Shaft for a direct-drive drone rotor, 800 a year. Heights run up the rotor's axis from the arm tube's centre.

Two 6003 bearings, 17 mm bore, sit at 38 to 48 and 70 to 80, with a loose spacer between their inner rings. The rotor's bell rests on the upper inner ring at 80, has a 17 mm bore and ends at 89. The propeller hub is screwed straight onto the bell, so its torque doesn't pass through the shaft. The hub has a recess over the axis, 26.1 mm wide, from 89 to 91.

The shaft must pull bell, rings and spacer together and carry 508 N of lift from the bell into the lower bearing, at up to 3,000 rpm. It can be reached from below for fastening. Spray and rain reach it.

With no torque to carry, the shaft is a tie bolt that also centres the bell. I turn it from 303 stainless, which cuts freely and stands the wet; it is passivated.

A 26 × 1.9 mm head sits on top of the bell, inside the hub's recess, and takes the lift directly. Its thickness is held to ±0.05 mm, and it ends 0.1 mm short of the recess's floor at 91. A 2 mm head would fill the recess's full depth, and one even slightly too thick would hold the hub off the bell. The press fit, 17.04 mm in the bell, only has to centre. Below it the journal is 17.006 mm, a light fit in both inner rings.

The lower end stops at 38.4, 0.4 mm inside the lower ring. A washer and an M10 screw therefore bear on the ring and not on the shaft, and clamp ring, spacer, ring and bell in one stack. The M10 thread is 17 mm deep and leaves 3.5 mm of wall round it. 508 N is a small load for an M10 screw. Chamfers at the tip lead it through the bearings.

CAD program (build123d, mm):

```python
"""Motor shaft."""

import math
from collections import namedtuple
from functools import cache
from build123d import *

ADD, CUT = Mode.ADD, Mode.SUBTRACT
UP = (0, 0, 1)


def tan(angle):
    return math.tan(math.radians(angle))


def spot(frame, *point):
    """A point of a local frame, in the frame above it."""
    return (frame * Pos(*point)).position


def way(frame, *direction):
    return spot(frame, *direction) - frame.position


def outline(corners, plane=Plane.XY):
    """A sketch through corners (x, y) or (x, y, radius)."""
    with BuildSketch(plane) as sketch:
        Polygon(*[c[:2] for c in corners], align=None)
        for c in corners:
            if len(c) > 2:
                fillet(sketch.vertices().sort_by_distance((c[0], c[1], 0))[0], c[2])
    return sketch.sketch


def turned(profile, mode=ADD, at=Location()):
    """Revolves a profile of (radius, z) about Z."""
    revolve(outline(profile, Plane(at * Plane.XZ.location)), Axis(at.position, way(at, *UP)), mode=mode)


Bore = namedtuple("Bore", "kind at way d depth")  # through, blind, flat, ream, ream blind, tap (blind), tap through, sink
PITCH = {2.5: 0.45, 3: 0.5, 4: 0.7, 5: 0.8, 6: 1, 8: 1.25, 10: 1.5}


def drill(holes):
    cutters = []
    for h in holes:
        plane = Plane(h.at, z_dir=h.way)
        cutters.append(Solid.make_cone(h.d / 2, h.d / 2 - h.depth, h.depth, plane) if h.kind == "sink" else Solid.make_cylinder(h.d / 2, h.depth, plane))
        if h.kind == "tap":
            cutters.append(Solid.make_cylinder((h.d - PITCH[h.d]) / 2, h.depth + 2.5 * PITCH[h.d], plane))
        if h.kind == "ream blind":
            cutters += [Solid.make_cylinder(h.d / 2 - 0.15, h.depth + 1, plane), Solid.make_cone(h.d / 2 - 0.15, 0, (h.d / 2 - 0.15) * tan(20), plane.offset(h.depth + 1))]
    add(cutters, mode=CUT)


shaft_d = 17
bearing_z = (38, 70)
bearing_w = 10
bell_top = 89
journal_r = shaft_d / 2 + 0.003
shaft_head_d, shaft_head, shaft_tip = 26, 1.9, bearing_z[0] + 0.4  # the head stays 0.1 clear of the hub; the screw clamps both inner rings and their spacer
shaft_profile = [(shaft_d / 2 - 0.6, shaft_tip), (journal_r, shaft_tip + 0.8), (journal_r, bearing_z[1] + bearing_w), (shaft_d / 2 + 0.02, bearing_z[1] + bearing_w + 0.5),
                 (shaft_d / 2 + 0.02, bell_top), (shaft_head_d / 2, bell_top), (shaft_head_d / 2, bell_top + shaft_head)]
shaft_hole = Bore("tap", (0, 0, shaft_tip), UP, 10, 17)


@cache
def make_motor_shaft():
    with BuildPart() as shaft:
        turned([(0, shaft_tip), *shaft_profile, (0, bell_top + shaft_head)])
        drill([shaft_hole])
    return shaft.part


result = make_motor_shaft()
```
